- Job: ties together the two side beams of a floor track for a robot, and carries the ends of the floor plates that fitters walk on.
- Datum: middle of its top face; x across the track, y along it.
- Side beams: flat inner faces at x = ±298, from 93 above the datum to 107 below it. They are steel and part of a welded frame, which is stress-relieved at 600 °C before it is machined.
- Floor plates lie on the top face; on four of a track's six pieces, two of them meet at y = 0 with a gap of 2. M6 screws hold them at x = -168, 8 and 184, y = ±30. The two outermost pieces carry one plate and use one row.
- Floor bars, 6 wide and 30 deep, end against the flanks at x = -280, 0 and 280, flush with the top.
- Load: 1,000 N from a foot. A beam may also twist it with 1.18 kN m, as bending in the upright plane.
- Dry hall, grinding dust. 1,200 a year.

The twist from the beams governs; the foot adds little. A rectangular tube of 100 x 80 x 4 in S235 has a section modulus of about 31,000 mm³ where two screw holes lie in its top wall, so 1.18 kN m gives about 38 MPa.

The width comes from the floor plates. Screws at ±30 need flat metal round them, and the tube's 8 mm corners leave 84 mm flat. The 4 mm wall holds four turns of an M6 thread, so the screws need no nuts, which nobody could reach inside a closed tube.

It is sawn square to 596 mm, to fit between the beams and be welded all round. The upright flanks give the floor bars a flat face to weld to.

The six holes are tapped only once the frame is welded, from one jig that lies along it. Tapped earlier, they would move with the weld shrinkage and could miss the plates' holes. But until then a plain tube is sealed, and at 600 °C the air in it can reach 2 bar above the furnace's, enough to bulge a wall or burst a weld. So a 5 mm vent is drilled through its underside, at x = 96, y = 0, before it is welded in, and stays open. It lies midway between two pairs of screws, and weakens the tube less than a pair does. Paint protects the outside.

The part in OpenSCAD (millimetres):

```openscad
// Cross member. The origin is the tube's centre, 40 below the middle of its top face.

$fn = 96;

BED_W = 900;
COVER_T = 2;
BEAM_W = 150;
BEAM_OUT = BED_W / 2 - COVER_T;
BEAM_IN = BEAM_OUT - BEAM_W;
CROSS_W = 100;
CROSS_H = 80;
CROSS_WALL = 4;
CROSS_R = 8;
TREAD_SCREW_EDGE = 30;
CHAIN_X = -80;
DUCT_SCREWS = 176;
TREAD_SCREW_X = [for (k = [0:2]) CHAIN_X + (k - 0.5) * DUCT_SCREWS];
TREAD_SCREW_D = 6;
VENT_D = 5;
eps = 0.01;

module rounded_rectangle(w, h, r) {
    offset(r = r)
        square([w - 2 * r, h - 2 * r], center = true);
}

module tube() {
    rotate([90, 0, 90])
        linear_extrude(height = 2 * BEAM_IN, center = true)
            difference() {
                rounded_rectangle(CROSS_W, CROSS_H, CROSS_R);
                rounded_rectangle(CROSS_W - 2 * CROSS_WALL, CROSS_H - 2 * CROSS_WALL, CROSS_R - CROSS_WALL);
            }
}

// Goes through a wall whose lower face is at z = 0
module wall_bore(d) {
    translate([0, 0, -eps])
        cylinder(d = d, h = CROSS_WALL + 2 * eps);
}

difference() {
    tube();

    for (x = TREAD_SCREW_X, y = [-TREAD_SCREW_EDGE, TREAD_SCREW_EDGE])
        translate([x, y, CROSS_H / 2 - CROSS_WALL])
            wall_bore(TREAD_SCREW_D);

    // Lets the air out during stress relief; drilled through the underside before welding, and left open
    translate([(TREAD_SCREW_X[1] + TREAD_SCREW_X[2]) / 2, 0, -CROSS_H / 2])
        wall_bore(VENT_D);
}
```
